Between a stainless M8 x 1 cable gland and the round body of a subsea actuator we need a sealed spacer. One per unit, 300 a year.

The body is 60 mm across. Measure outward from its spot face, a flat 14.8 mm across and 29 mm from the body's axis, with the M8 thread in its middle. The gland has an 11 mm hexagon with 6.5 mm of thread below it. Under the hexagon is a recess, 10.4 across and 0.8 deep, with an O-ring of 8 x 1 that needs a smooth flat to press on.

Inside the body, a circuit board reaches to 24 mm from the axis, right beside the gland's end. The gland must not touch it, yet should keep at least 4 mm of thread below the spot face.

Sea water stands all round at 30 bar, and 45 in the proof test. It must not get under the part.

Screwed straight onto the spot face, the gland's end would reach 29 - 6.5 = 22.5 mm from the axis and strike the board at 24. A seat 2 mm high lifts it to 24.5, and leaves 4.5 mm of thread below the spot face.

It is a small turned disc of 6061-T6. Hard anodising covers every face, as the seat lies in sea water under a stainless gland.

The lower part, 14.6 mm across, drops into the spot face and centres there. Above it a 17 mm flange starts 1.1 mm up, just clear of the body's crown, so the seat always rests on its sealing face.

In that face a groove, 10 mm inside, 1.5 wide and 0.75 deep, squeezes a 1 mm O-ring by 25%. Outside water pushes the ring inward, onto the groove's inner wall. The top is left flat for the gland's own O-ring, and the hole is 8.2 mm.

The model, in build123d:

```python
"""Gland seat."""

import math
from build123d import *

EDGE = 0.2
BODY_D = 60
GLAND_M = 8
SEAT_D, SEAT_T = 17, 1
SPOT_D = 14.8
SPOT_DEPTH = 1
SEAT_RING = (10, 1)
GROOVE = {1: (0.75, 1.5), 1.5: (1.15, 2)}
SEAT_H = SPOT_DEPTH + SEAT_T
SEAT = ([(SPOT_D - EDGE, 0, EDGE), (SPOT_D - EDGE, SPOT_DEPTH + 0.1), (SEAT_D, SPOT_DEPTH + 0.1), (SEAT_D, SEAT_H)],
        [(GLAND_M + EDGE, 0), (GLAND_M + EDGE, SEAT_H)])
SEAT_GROOVE_DEPTH, SEAT_GROOVE_W = GROOVE[SEAT_RING[1]]


def chamfered(outside, inside):
    """Both sides of a section as plain (diameter, z) points, with their chamfers cut."""
    sides = []
    for side, other in ((outside, inside), (inside, outside)):
        points = []
        for before, (d, z, *edge), after in zip([other[0], *side], side, [*side[1:], other[-1]]):
            if not edge:
                points.append((d, z))
                continue
            radial, axial = edge[0] if isinstance(edge[0], tuple) else (edge[0], edge[0])
            for to in (before, after):
                on_face = math.isclose(to[1], z, abs_tol=1e-6)
                points.append((d + math.copysign(2 * radial, to[0] - d), z) if on_face else (d, z + math.copysign(axial, to[1] - z)))
        sides.append(points)
    return sides


def half_section(outside, inside, grooves=(), inner_grooves=()):
    """The sketch that a turned piece is revolved from."""
    outer, inner = chamfered(outside, inside)
    with BuildSketch(Plane.XZ) as section:
        Polygon(*[(d / 2, z) for d, z in outer + inner[::-1]], align=None)
        for cuts, side in ((grooves, Align.MIN), (inner_grooves, Align.MAX)):
            for root, z, width in cuts:
                with Locations((root / 2, z)):
                    Rectangle(BODY_D, width, align=(side, Align.MIN), mode=Mode.SUBTRACT)
    return section.sketch


with BuildPart() as seat:
    revolve(half_section(*SEAT), Axis.Z)
    with BuildSketch():  # the water presses the O-ring against this groove's inner wall
        Circle(SEAT_RING[0] / 2 + SEAT_GROOVE_W)
        Circle(SEAT_RING[0] / 2, mode=Mode.SUBTRACT)
    extrude(amount=SEAT_GROOVE_DEPTH, mode=Mode.SUBTRACT)

result = seat.part
```
